This is the body of a slide-out drawer that holds the power electronics of an outdoor robot, 150 a year; a front plate and a lid frame close it to IP65, and fords put water up to 70 mm above its floor. Measured from the middle of the floor's front edge, the guides, 20 mm high, leave 170 mm of width, the lid frame rests at 151 mm, and a plug connector seats on the back at 129 mm, 22 mm to the right seen from the front and 126 mm up, with a 75.4 x 25.4 mm body for a 76 x 26 mm cut-out and M4 screws 92 mm apart. Inside go two servo drives (72 wide, 100 high, 32 deep, two M4 threads 60 mm apart in height), a contactor (60 x 44, 56 deep) and a fuse holder (60 x 20, 24 deep), both with M4 threads 44 mm apart, about 0.9 kg in all, shaken at 3 g.

Every seam is a possible leak, so I fold floor, back and both sides from one 2 mm sheet. Only the two back corners are left to weld tight. Aluminium 5052 folds and welds well and takes heat away from the drives.

The box is 168 mm wide, 1 mm clear of each guide. The drives hang on the side walls, where their heat goes straight into the sheet. That leaves 164 − 2 × 32 = 100 mm between them, and the 60 mm contactor stands on the back wall with 20 mm to spare on each side. Above it come the fuses and then the connector, whose cut-out begins 113 mm up, well over the water.

The units are screwed on from outside through eight 4.5 mm holes. Four of these lie below the water line, and rain or a hose can reach the others, so all eight need screws with a seal under the head. The lowest holes in the sides are 33 mm up, so their screw heads pass above the guides. The connector's two holes are sized for blind clinch nuts.

The model, in FreeCAD:

```python
"""Drive tray. The middle of the floor's front edge lies at (0, 264, 117); the back is toward -y, up is +z, and right as seen from the front is -x."""

import FreeCAD as App
import Part
from FreeCAD import Vector

CLEARANCE = 115
SHEET, BEND_R, SEAM = 2, 2, 0.15
CLEAR = {3: 3.4, 4: 4.5, 5: 5.5, 6: 6.6, 8: 9}  # clearance holes, ISO 273 medium
CLINCH = {4: (5.4, 7.9, 2), 6: (8.7, 11, 4), 8: (10.5, 12.7, 5.5)}  # clinch nuts: hole, body, height
POD_OUT = 264
POD_FLOOR = CLEARANCE + SHEET
TRAY_HALF = 84
TRAY_BACK = 135
TRAY_TOP = 272
FRAME_T = 4
PLUG_X = 22
PLUG_Z = 243
PLUG_CUT = (76, 26)
PLUG_GRID = 92
UNIT_Y, UNIT_Z, UNIT_GRID = 212, 180, 60
CONTACTOR_Z = 152
FUSE_Z = 196
SWITCHGEAR_GRID = 44
X, Y, Z = Vector(1, 0, 0), Vector(0, 1, 0), Vector(0, 0, 1)
BOTH = (-1, 1)


def pierce(shape, d, places, way, t=SHEET):
    """Holes through sheet along way, from places on either face."""
    length = 2 * t + 1
    return shape.cut([Part.makeCylinder(d / 2, length, p - way * (length / 2), way) for p in places])


def bend(a, b):
    """A quarter-turn bend, up from the floor's edge from a to b."""
    edge = Part.Face(Part.makePolygon([a, b, b + Z * SHEET, a + Z * SHEET, a]))
    return edge.revolve(a + Z * (BEND_R + SHEET), b - a, 90)


UNIT_SCREWS = [Vector(s * TRAY_HALF, UNIT_Y, UNIT_Z + k * UNIT_GRID / 2) for s in BOTH for k in BOTH]
SWITCHGEAR_SCREWS = [Vector(s * SWITCHGEAR_GRID / 2, TRAY_BACK, z) for z in (CONTACTOR_Z, FUSE_Z) for s in BOTH]


def plug_screws(tail):
    return [Vector(tail * PLUG_X + s * PLUG_GRID / 2, TRAY_BACK, PLUG_Z) for s in BOTH]


def tray(tail):
    """Floor, back and sides; its two corner seams are welded tight, and the drawer's face closes its front."""
    rim = TRAY_TOP - FRAME_T
    inset = BEND_R + SHEET
    seam = SHEET + SEAM
    half, back = TRAY_HALF - inset, TRAY_BACK + inset
    foot = POD_FLOOR + inset
    height = rim - foot
    depth = POD_OUT - TRAY_BACK - seam

    floor = Part.makeBox(2 * half, POD_OUT - back, SHEET, Vector(-half, back, POD_FLOOR))
    walls = [
        Part.makeBox(SHEET, depth, height, Vector(TRAY_HALF - SHEET, TRAY_BACK + seam, foot)),
        Part.makeBox(2 * (TRAY_HALF - seam), SHEET, height, Vector(-TRAY_HALF + seam, TRAY_BACK, foot)),
        Part.makeBox(SHEET, depth, height, Vector(-TRAY_HALF, TRAY_BACK + seam, foot)),
    ]
    plan = [Vector(x, y, POD_FLOOR) for x, y in ((half, POD_OUT), (half, back), (-half, back), (-half, POD_OUT))]
    bends = [bend(a, b) for a, b in zip(plan, plan[1:])]
    box = floor.multiFuse(bends + walls).removeSplitter()

    width, tall = PLUG_CUT
    plug = Part.makeBox(width, SHEET, tall, Vector(tail * PLUG_X - width / 2, TRAY_BACK, PLUG_Z - tall / 2))
    plug = plug.makeFillet(3, [e for e in plug.Edges if abs(e.Length - SHEET) < 1e-6])
    box = box.cut(plug)
    box = pierce(box, CLEAR[4], UNIT_SCREWS, X)
    return pierce(box, CLINCH[4][0], plug_screws(tail), Y)


box = pierce(tray(-1), CLEAR[4], SWITCHGEAR_SCREWS, Y)

result = box.removeSplitter()
Part.show(result)
```
